After a stator is wound, each slot is still open toward the rotor. Design the piece that closes it, so that no turn can work its way out and touch the rotor at 3000 rpm.

Distances are from the shaft axis, along the slot's middle. The slot's insulating film turns in behind the tooth tips; the inner face of these lips is at 37.75 mm, and they leave a gap of 3.4 mm between them. The film's flanks are 10.4 mm apart at that point and spread outward. Two finished coils lie behind, with a lane of 3 mm between them. The film is 44 mm long. The piece is pushed in endwise from the rear, and varnish then bonds everything. The winding runs near 80 °C at 200 V. Yearly quantity: 240,000.

The piece must insulate, slide into a narrow space and cost next to nothing, so it is a flat strip of PET film cut on a steel-rule die. No forming is needed, because the lips and the coils hold it from both sides.

At 10 mm wide it has 0.2 mm of play to each flank. It laps each lip by 3.3 mm and bears on each coil over 3.5 mm, so it cannot tip into the mouth. A thickness of 0.5 mm lets it be pushed in from one end without buckling easily, and takes little room from the wire. It is 44 mm long, like the film, and so covers the coils as far as the insulation goes. The corners have a 1 mm radius to start into the slot without catching.

The part in FreeCAD (millimetres):

```python
"""Slot wedge. It lies behind the liner's lips, from flank to flank.

Drawn flat about its own centre: x runs across the slot, y along the shaft, and z outward from the lips.
The face on z = 0 lies against the lips, 37.75 from the shaft axis.
"""

import FreeCAD as App
import Part
from FreeCAD import Vector

SHEET_T, SHEETS = 0.5, 80
STACK = SHEET_T * SHEETS
LINER_PAST = 2
WEDGE_T, WEDGE_W = 0.5, 10  # it laps each lip by 3.3

LINER_L = STACK + 2 * LINER_PAST

wedge = Part.makeBox(WEDGE_W, LINER_L, WEDGE_T, Vector(-WEDGE_W / 2, -LINER_L / 2, 0))
corners = [e for e in wedge.Edges if e.BoundBox.ZLength > WEDGE_T / 2]
wedge = wedge.makeFillet(1, corners)

result = wedge
Part.show(result)
```
